A mains-powered parts cleaner needs its electrical ratings shown on the rear wall, above the power inlet. Design the label, 3,000 a year, one per machine.

- Datum: centre of the inlet. Its flange reaches 15.5 mm to each side and 22 mm up, and stands 3 mm proud of the wall.
- The wall is flat stainless sheet. It is free from the flange up to 210 mm above the datum.
- Sideways, an open seam lies 74 mm to the left of the datum and the case's corner begins 79 mm to the right. The label must not bridge the seam.
- It goes on late, when the inlet is already in place.
- Water and detergent drip past it, and it gets wiped with wet cloths.

The label only has to stay flat, stuck and readable on a wet wall. Polyester film does not swell in water or detergent as paper would. At 0.1 mm it leaves hardly any edge for a cloth to catch. It is die cut from adhesive film.

It is 60 mm wide with straight sides of 68 mm, and the lower edge runs to a shallow point 18 mm further down. Placed with its top edge 110 mm above the inlet's centre, the point ends about 2 mm above the flange. If it overlapped, the film would have to climb the 3 mm step and would lift there. At this width it also stays more than 40 mm from the seam.

All corners are rounded to 1.5 mm, as sharp ones peel first when wiped.

The model, in CadQuery:

```python
"""Rating label, seen from outside. The origin is the middle of its top edge, on the wall, 110 mm above the inlet's centre and 2 mm to the right."""

import cadquery as cq

RATING_W = 60
RATING_H = 68
RATING_TIP = 18
RATING_OUTLINE = [(RATING_W / 2, 0), (-RATING_W / 2, 0), (-RATING_W / 2, -RATING_H), (0, -RATING_H - RATING_TIP), (RATING_W / 2, -RATING_H)]
LABEL_R = 1.5
LABEL_T = 0.1

result = (
    cq.Workplane("XY")
    .polyline(RATING_OUTLINE)
    .close()
    .extrude(LABEL_T)
    .edges("|Z")
    .fillet(LABEL_R)
)
```
